Wanted: the large wheel of a 4:1 first stage in a pallet truck drive, 40,000 a year.

It meshes with a 16-tooth motor pinion, module 1.5, 20°, shift +0.4, on 60 mm centres. Zero is the outer face of the roller bearing that your hub rests against; the pinion's teeth lie from 1 to 13.5. The shaft's seat is 19.035 mm and has a 6 mm key standing 2.5 mm proud.

Space is tight. The bearing's boss, 58 mm across, rises to 5. Inside it a circlip stands 1.75 high, and its lugs reach in to 36.7 mm diameter. The bearing's inner ring is 29.7 mm across. The case leaves Ø109 round the gear, its cover's wall begins at 14.5 but has a Ø36 hollow round the shaft, and in that a needle bearing's face is at 16.

The gear turns at 662 rpm in grease and passes 26 N m at the drive's peak, 66 when the tyre skids.

The bearing boss stands inside the gear's own width, so a flat disc won't fit. I dish the gear: the web lies from 7 to 11.5, which clears the boss by 2 mm, while the toothed rim reaches back over it to 1.5. Dishes on both sides come out of the forging die with 10° walls and save cutting.

It has 64 teeth, 11.5 mm wide. A shift of −0.4 balances the pinion's and keeps the centres at 60 mm. In a skid the mesh carries 66 / 0.048 = 1.4 kN, and at least 5 mm of rim stands under the roots.

The 15.5 mm hub gives the press fit its length. Its ends are relieved to Ø28, so the inner one touches only the bearing's inner ring. The 19 mm bore is ground after case hardening to make the 0.035 mm interference repeatable, and a broached keyway backs it up. 16MnCr5 gives hard flanks on a tough core.

CAD program (FreeCAD, mm):

```python
"""Gear. Z runs along its axis; the roller bearing's outer face, the brief's zero, is at z = 67."""

import math
import FreeCAD as App
import Part
from FreeCAD import Vector

PRESSURE_ANGLE, BACKLASH = 20, 0.08
GEAR = (1.5, 64, -0.4, 97.8)
GEAR_Z, GEAR_WEB_Z, GEAR_RIM_D = (68.5, 80), (74, 78.5), 80
GEAR_BORE, GEAR_HUB_D, GEAR_HUB_Z = 19, 34, (67, 82.5)
GEAR_FACE_D, GEAR_RELIEF = 28, (1.2, 2.5)  # the hub's ends clear the bearing's outer ring and the cover
GEAR_KEY = (6, 14)
GEAR_KEYWAY = 2.8


def polar(radius, angle):
    return Vector(radius * math.cos(math.radians(angle)), radius * math.sin(math.radians(angle)), 0)


def lean(height, angle):
    return height * math.tan(math.radians(angle))


def lead_in(d, size, z):
    """A 45 degree chamfer at the mouth of a hole that opens downward at z."""
    return Part.makeCone(d / 2 + size, d / 2 - 0.2, size + 0.2, Vector(0, 0, z))


def turned(points):
    """Revolves an outline of (diameter, z) about Z."""
    outline = [Vector(d / 2, 0, z) for d, z in points]
    section = Part.Face(Part.makePolygon(outline + outline[:1]))
    return section.revolve(Vector(0, 0, 0), Vector(0, 0, 1), 360)


def spline(points):
    curve = Part.BSplineCurve()
    curve.interpolate(points)
    return curve.toShape()


def repeated(edges, count, z):
    """The face inside count copies of a tooth's edges."""
    outline = [edge.rotated(Vector(0, 0, 0), Vector(0, 0, 1), 360 / count * k) for k in range(count) for edge in edges]
    return Part.Face(Part.Wire(outline)).translated(Vector(0, 0, z))


def flank(gear, inner_d, outer_d, thinning):
    """(radius, half angle) up the involute flank of a tooth."""
    module, teeth, shift, _ = gear
    pressure = math.radians(PRESSURE_ANGLE)
    base = module * teeth / 2 * math.cos(pressure)
    half = (math.pi / 2 + 2 * shift * math.tan(pressure) - thinning / module) / teeth + math.tan(pressure) - pressure
    first, last = (math.sqrt(max(d / 2 / base, 1) ** 2 - 1) for d in (inner_d, outer_d))
    rolls = [first + (last - first) * k / 5 for k in range(6)]
    return [(base * math.hypot(1, t), math.degrees(half - t + math.atan(t))) for t in rolls]


def root_d(gear):
    module, teeth, shift, _ = gear
    return module * (teeth - 2.5 + 2 * shift)


def teeth_outline(gear, z):
    """A spur gear with a tooth on +X and the hob's round roots."""
    module, teeth, _, tip = gear
    root, pitch = root_d(gear) / 2, 360 / teeth
    side = flank(gear, 2 * root + 0.7 * module, tip, BACKLASH)
    rise = [polar(r, -a) for r, a in side]
    fall = [polar(r, a) for r, a in side[::-1]]
    tooth = [
        spline(rise),
        Part.Arc(rise[-1], Vector(tip / 2, 0, 0), fall[0]).toShape(),
        spline(fall),
        Part.Arc(fall[-1], polar(root, pitch / 2), polar(side[0][0], pitch - side[0][1])).toShape(),
    ]
    return repeated(tooth, teeth, z)


def gear_dish(side):
    """The forged dish between hub and rim, on the side -1 or 1."""
    floor, mouth = GEAR_WEB_Z[side > 0], GEAR_HUB_Z[side > 0] + side * 3
    inner, outer, spread = GEAR_HUB_D / 2 + 1, GEAR_RIM_D / 2 - 1, lean(abs(mouth - floor), 10)
    dish = turned([(2 * (inner - spread), mouth), (2 * inner, floor), (2 * outer, floor), (2 * (outer + spread), mouth)])
    corners = [e for e in dish.Edges if isinstance(e.Curve, Part.Circle) and abs(e.Curve.Center.z - floor) < 1e-4]
    return dish.makeFillet(2.5, corners)


def gear_hub_end(side):
    """(diameter, z) of the relief on the hub's end, on the side -1 or 1."""
    end = side > 0
    return [(GEAR_FACE_D, GEAR_HUB_Z[end]), (GEAR_HUB_D + 2, GEAR_HUB_Z[end] - side * GEAR_RELIEF[end])]


gear = teeth_outline(GEAR, GEAR_Z[0]).extrude(Vector(0, 0, GEAR_Z[1] - GEAR_Z[0]))
hub = turned([(0, GEAR_HUB_Z[0]), *gear_hub_end(-1), *gear_hub_end(1)[::-1], (0, GEAR_HUB_Z[1])])
gear = gear.fuse(hub)
for side in (-1, 1):
    gear = gear.cut(gear_dish(side))

hub_length = GEAR_HUB_Z[1] - GEAR_HUB_Z[0]
gear = gear.cut(Part.makeCylinder(GEAR_BORE / 2, hub_length, Vector(0, 0, GEAR_HUB_Z[0])))
gear = gear.cut(Part.makeBox(GEAR_BORE / 2 + GEAR_KEYWAY, GEAR_KEY[0], hub_length, Vector(0, -GEAR_KEY[0] / 2, GEAR_HUB_Z[0])))
gear = gear.cut(lead_in(GEAR_BORE, 0.5, GEAR_HUB_Z[0]))

result = gear.removeSplitter()
Part.show(result)
```
